A 47 kg battery pack slides sideways into an open tray on a yard vehicle, and something must stop it from jumping out on rough ground. Its top is flat, 239 mm long in the driving direction, and lies 39 mm under a 40 mm wide steel frame rail that crosses near the pack's middle. The pack must still slide freely beneath at right angles to the rail, and a jolt may throw it up with three times its weight. One per vehicle makes 50 a year.

The rail is already in the right place, so I only fill most of the gap under it. A 5 mm plate in S235, laser cut and welded on edge along the rail, reaches 37 mm down and leaves 2 mm over the pack. That lets the pack slide, and stops it before it gathers speed.

Three times its weight is 47 × 9.81 × 3 = 1.4 kN, pushed straight up through the plate's edge. If the pack is dragged while it touches, friction of about 420 N bends the plate at its root: 420 × 37 / 912 = 17 N/mm².

The plate is 219 mm long at the rail and 189 mm below, with its lower corners rounded to 8 mm so that they don't dig into the pack.

CAD program (build123d, mm):

```python
"""Battery keeper. Keeps the pack from jumping out of its tray."""

from build123d import *

RAIL = (40, 60, 3)
MAIN_RAIL_X = 300
UPPER_RAIL_Z = 627
PLATE_T = 5
BATTERY_Y = (823, 1062)
BATTERY_Z = 558
BATTERY_PLAY = 1


def side_plane(x):
    return Plane.YZ.offset(x)


def outline(points):
    """A face from (u, v) or (u, v, corner radius) points."""
    with BuildSketch(mode=Mode.PRIVATE) as sketch:
        Polygon(*[tuple(p)[:2] for p in points], align=None)
        for u, v, radius in (p for p in points if isinstance(p, tuple) and len(p) > 2 and p[2]):
            fillet(sketch.vertices().sort_by_distance((u, v, 0))[0], radius)
    face = sketch.sketch_local.face()
    return face if face.normal_at().Z > 0 else -face


def prism(face, plane, height, mode=Mode.ADD):
    extrude(plane * (face if isinstance(face, Face) else outline(face)), height, dir=plane.z_dir, mode=mode)


with BuildPart() as part:
    top = UPPER_RAIL_Z - RAIL[1] / 2
    prism([(BATTERY_Y[0] + 10, top), (BATTERY_Y[0] + 25, BATTERY_Z + 2 * BATTERY_PLAY, 8), (BATTERY_Y[1] - 25, BATTERY_Z + 2 * BATTERY_PLAY, 8), (BATTERY_Y[1] - 10, top)], side_plane(MAIN_RAIL_X - PLATE_T / 2), PLATE_T)

result = part.part
```
